At both ends of its 16 mm stroke, the plunger of a door-lock actuator must stop softly, and two of these pads, one above and one below, take the blow. Each sits on a peg 7.5 mm wide and 3.8 mm long in the direction of travel, with a 1 mm radius round its foot; from the peg's centre the rear stop is 9 mm away with the plunger in, and the front stop 9 mm away with it out, while the plunger's own hard block ends at 5.5 mm. There is 4.4 mm of height between that block and the guide rails, and 6.5 mm to either side of the centre. A pad shares half of 0.32 J and must stay elastic from −40 to 80 °C. Two per actuator make 400,000 a year.

The pad works in both directions, so it is a rectangle with the peg through its middle. Its 18 mm length just touches a stop at each end of the stroke. That puts 7.1 mm of rubber between peg and stop and leaves 3.5 mm of squeeze before the hard block arrives. A blow of 0.32 J on both pads is estimated to use 2.5 mm, to be confirmed by cycling.

EPDM of 70 Shore A stays rubbery in the cold. With one thickness and a plain outline, the pad is cut from strip in one stroke of a steel-rule die, which suits the quantity.

At 4 mm thick it would pass the rails with 0.4 mm to spare if it lay flat on the block, but the radius at the peg's foot can hold it up by as much as 1 mm, and it would then be 0.6 mm too high and rub on the rails. The pad is therefore 3 mm thick, which leaves 0.4 mm even when it is lifted that far; with a quarter less rubber than at 4 mm, the blow uses about 0.3 mm more of the squeeze. The hole is 0.4 mm smaller than the peg each way, so the pad holds by its own stretch. The 11.5 mm width leaves side webs of 2.2 mm, which is narrow for die-cutting.

The model, in OpenSCAD:

```openscad
// Buffer.

$fn = 96;

WALL = 1.8;
POCKET_L = 6.4;
POCKET_Y = 41;
BLOCK_Y = [POCKET_Y - POCKET_L / 2 - WALL, POCKET_Y + POCKET_L / 2 + WALL];
NUT_Y = 27;
PEG_W = 7.5;
PEG_L = 3.8;
BUFFER_W = 11.5;
BUFFER_T = 3;
BUFFER_R = 0.8;
BUFFER_GRIP = 0.4;
BUFFER_L = 2 * (BLOCK_Y[0] - NUT_Y);

module rounded_rect(size, r) {
    offset(r = r)
        offset(delta = -r)
            square(size, center = true);
}

module peg_hole() {
    rounded_rect([PEG_W - BUFFER_GRIP, PEG_L - BUFFER_GRIP], BUFFER_R);
}

module buffer() {
    linear_extrude(height = BUFFER_T)
        difference() {
            rounded_rect([BUFFER_W, BUFFER_L], BUFFER_R);
            peg_hole();
        }
}

buffer();
```
